The floor of a welded sheet cabinet: it carries two pump sets and passes the weight to four levelling feet. Datum is the middle of the cabinet's front face; x runs right, y to the rear. The walls, two bent angles that are set round the floor and welded, leave 396 mm between x = ±198, and y = 2 to 1,748, with 2 mm inside radii at the front right and rear left corners; the other two corners are square.

M12 feet pass at x = ±122, y = 55 and 1,695, screwed into 36 mm bosses welded on top; each takes up to 600 N. Pump brackets need M6 at x = 18 and 78, y = 572, 604, 1,046 and 1,078. An air manifold needs M5 at x = -60, y = 1,403 and 1,557, and an earth screw M5 at (170, 225).

A bulkhead stands at y = 257 to 259. Ahead of it are electrics cooled by a 120 mm fan, whose air must leave downward. Behind it, leaked resin must stay in the cabinet. 60 a year.

Everything here lies in one plane, and the walls stiffen the edges once welded, so a flat laser-cut sheet is enough. I choose 3 mm DC01: it takes the welds of the bosses and the screws of the pumps without a doubler.

The sheet is 396 x 1,746 mm, which leaves no play: the walls are set against its edges before they are welded. Its corners are rounded to 3 mm, a millimetre more than the bends of the walls, so they close on it without filing.

The feet get 13 mm holes; the thread is in the bosses, which spread the load. They stand 53 mm from the end walls, so their force has a short way to go. Pumps, manifold and earth get plain clearance holes for screws with nuts.

Nine slots, 6 x 90 mm, let the fan's air out. They end at y = 195, well ahead of the bulkhead. Behind it I cut only holes that take a screw or lie under a boss. That alone doesn't make a tray: an M6 screw leaves 0.3 mm all round in its 6.6 mm hole, and resin creeps through. So the pump brackets, the manifold and their ten screws must be bedded in sealant, the two rear bosses welded all round, and the seams along the walls and the bulkhead closed by weld or sealant, with the gaps of up to 1.2 mm at the corners.

The part in build123d (millimetres):

```python
"""Cabinet floor."""

from functools import cache
from build123d import *

DEPTH = 1750
UNDER = 105
CABINET_W, WALL_T, WALL_R, DECK_T = 400, 2, 2, 3
CABINET_HALF = CABINET_W / 2
FLOOR = UNDER + DECK_T
FEET = [(x, y) for x in (-122, 122) for y in (55, DEPTH - 55)]
TANKS = ((48, 665), (48, 985))
PUMP_Z = 178
PUMP_L = 74
PUMP_GAP = 80
PUMP_FOOT = (30, 24)
BRACKET_T, FLOOR_EARTH = 4, (170, 225)
MANIFOLD_AT, MANIFOLD_PITCH, MANIFOLD_WAYS = (-60, 1480), 22, 6
UP = (0, 0, 1)
RIGHT = (1, 0, 0)
BACK = (0, 1, 0)
SIDES, CUT = (-1, 1), Mode.SUBTRACT
ON_BASE = (Align.CENTER, Align.CENTER, Align.MIN)
CLEAR = {3: 3.4, 4: 4.5, 5: 5.5, 6: 6.6, 8: 9, 10: 11}


def at(spot, z_dir=UP, x_dir=None):
    return Location(Plane(origin=spot, x_dir=x_dir, z_dir=z_dir))


def within(frames, places):
    return [frame * place for frame in frames for place in places]


def both(half):
    return -half, half


def pins(d, spots, way, length, mode=Mode.ADD):
    with Locations(*[at(spot, way) for spot in spots]):
        Cylinder(d / 2, length, align=ON_BASE, mode=mode)


def holes(d, spots, way, depth):
    pins(d, spots, way, depth, CUT)


def slots(width, length, spots, way, along, depth):
    with BuildSketch(mode=Mode.PRIVATE) as slot:
        SlotOverall(length, width)
    for spot in spots:
        extrude(at(spot, way, along) * slot.sketch, depth, dir=way, mode=CUT)


def prism(sketch, plane, span, mode=Mode.ADD):
    """A sketch on a plane, extruded from span[0] to span[1] along its normal."""
    extrude(plane.offset(min(span)) * sketch, abs(span[1] - span[0]), dir=plane.z_dir, mode=mode)


def outline(*corners):
    """A polygon; a corner with a third number is rounded to that radius."""
    with BuildSketch() as sketch:
        area = sum(a[0] * b[1] - b[0] * a[1] for a, b in zip(corners, corners[1:] + corners[:1]))
        Polygon(*[c[:2] for c in (corners if area > 0 else corners[::-1])], align=None)
        for radius in {c[2] for c in corners if len(c) > 2}:
            fillet([sketch.vertices().sort_by_distance((*c[:2], 0))[0] for c in corners if c[2:] == (radius,)], radius)
    return sketch.sketch


def plate(width, height, radius, centre=(0, 0)):
    (x0, x1), (y0, y1) = [(c - s / 2, c + s / 2) for c, s in zip(centre, (width, height))]
    return outline((x0, y0, radius), (x1, y0, radius), (x1, y1, radius), (x0, y1, radius))


def spanning(xs, ys, radius):
    return plate(xs[1] - xs[0], ys[1] - ys[0], radius, (sum(xs) / 2, sum(ys) / 2))


PUMP_SETS = [at((x, y + way * PUMP_L / 2, PUMP_Z), (0, way, 0), UP) for (x, y), way in zip(TANKS, SIDES)]
PUMP_BRACKETS = [Pos(), Pos(0, 0, PUMP_GAP) * Rot(180, 0, 0)]
PUMP_FEET = [at((FLOOR + BRACKET_T - PUMP_Z, y, PUMP_FOOT[1]), RIGHT) for y in both(PUMP_FOOT[0])]
MANIFOLD_L = MANIFOLD_WAYS * MANIFOLD_PITCH + 40
MANIFOLD_SCREWS = [(0, y) for y in both(MANIFOLD_L / 2 - 9)]


@cache
def make_cabinet_floor():
    half = CABINET_HALF - WALL_T
    with BuildPart() as floor:
        prism(spanning(both(half), (WALL_T, DEPTH - WALL_T), WALL_R + 1), Plane.XY, (0, DECK_T))
        holes(13, FEET, UP, DECK_T)
        holes(CLEAR[6], [tuple(p.position)[:2] for p in within(within(PUMP_SETS, PUMP_BRACKETS), PUMP_FEET)], UP, DECK_T)
        holes(CLEAR[5], [(MANIFOLD_AT[0] + x, MANIFOLD_AT[1] + y) for x, y in MANIFOLD_SCREWS] + [FLOOR_EARTH], UP, DECK_T)
        slots(6, 90, [(14 * k, 150, 0) for k in range(2, 11)], UP, BACK, DECK_T)  # the fan's air leaves here
    return floor.part


result = make_cabinet_floor()
```
